This is the long member between shoulder and elbow of a palletizing robot. The cable harness runs inside it.

- It joins two aluminium flanges whose facing surfaces are 506 mm apart. Each has a spigot, Ø109.7 and 45 long, with four M4 threads at 90°, 9 mm from the flange's face.
- The flanges' own fixing screws sit in counterbores that begin at Ø121.5. They must stay reachable with this member in place.
- Static bending with a full carton: about 590 N m at the shoulder end, 330 at the elbow end. Peak 841 N m.
- Sag matters more than strength. The tool is about 1.1 m beyond the member's middle, and this piece may add no more than 1.5 mm there.
- A hose clamp will cover the screws, so no heads may stand out.
- Moving mass counts. 300 a year.

Stiffness grows fastest with diameter, and the flange screws cap it at 121.5 mm. A standard Ø120 x 5 mm tube uses that room, and its Ø110 bore leaves 0.15 mm round the spigots for adhesive. Drawn 6061-T6 needs only sawing to 506 mm, a light cut in the bore, drilling and paint, and weighs about 2.5 kg. The cut opens the first 46 mm at each end to Ø110: a drawn wall can be 0.2 mm over size, which takes 0.4 mm off the bore, and the spigots have only 0.3 mm of play.

The section modulus is 49,900 mm³, so 841 N m gives 17 MPa, far below yield. Sag is the real test. An average of 460 N m over 506 mm bends the tube by 1.1 mrad, which lowers the tool by about 1.2 mm, inside the 1.5 allowed.

The bond carries the load over the full 45 mm of each spigot. Four countersunk M4 screws at each end hold the tube while the adhesive cures and back it up afterwards. Their countersinks are Ø9.8, so the heads lie 0.4 mm under the skin, and a 5 mm wall still leaves over 2 mm of plain hole below.

CAD program (CadQuery, mm):

```python
"""Upper arm tube."""

import math
import cadquery as cq

CLEAR = {3: 3.4, 4: 4.5, 5: 5.5, 6: 6.6, 8: 9, 10: 11, 12: 13.5}
UPPER_L = 770
UPPER_TUBE = 120
LINK_WALL = 5
LINK_SCREW_AT = 9

UPPER_FLANGE_T = 25
SHOULDER_HUB_REACH = 110  # from the barrel's axis to the stub's face
ELBOW_HUB_REACH = 104
UPPER_TUBE_L = UPPER_L - SHOULDER_HUB_REACH - ELBOW_HUB_REACH - 2 * UPPER_FLANGE_T


def polar(pcd, n, start=None):
    """n spots on a bolt circle; by default they straddle the x axis."""
    angles = [math.radians((180 / n if start is None else start) + 360 * k / n) for k in range(n)]
    return [(pcd / 2 * math.cos(a), pcd / 2 * math.sin(a)) for a in angles]


def radial_planes(d):
    """Four planes round a tube, their z pointing outward and their x along the tube."""
    return [cq.Plane(origin=(x, y, 0), xDir=(0, 0, 1), normal=(x, y, 0)) for x, y in polar(d, 4)]


LINK_SINK = 9.8  # countersink for M4


def make_link_tube(d, length):
    tube = cq.Workplane("XY").circle(d / 2).circle(d / 2 - LINK_WALL).extrude(length)
    for plane in radial_planes(d):
        tube = (
            tube.copyWorkplane(cq.Workplane(plane))
            .pushPoints([(LINK_SCREW_AT, 0), (length - LINK_SCREW_AT, 0)])
            .cskHole(CLEAR[4], LINK_SINK, 90, depth=LINK_WALL + 1)
        )
    return tube


result = make_link_tube(UPPER_TUBE, UPPER_TUBE_L)
```
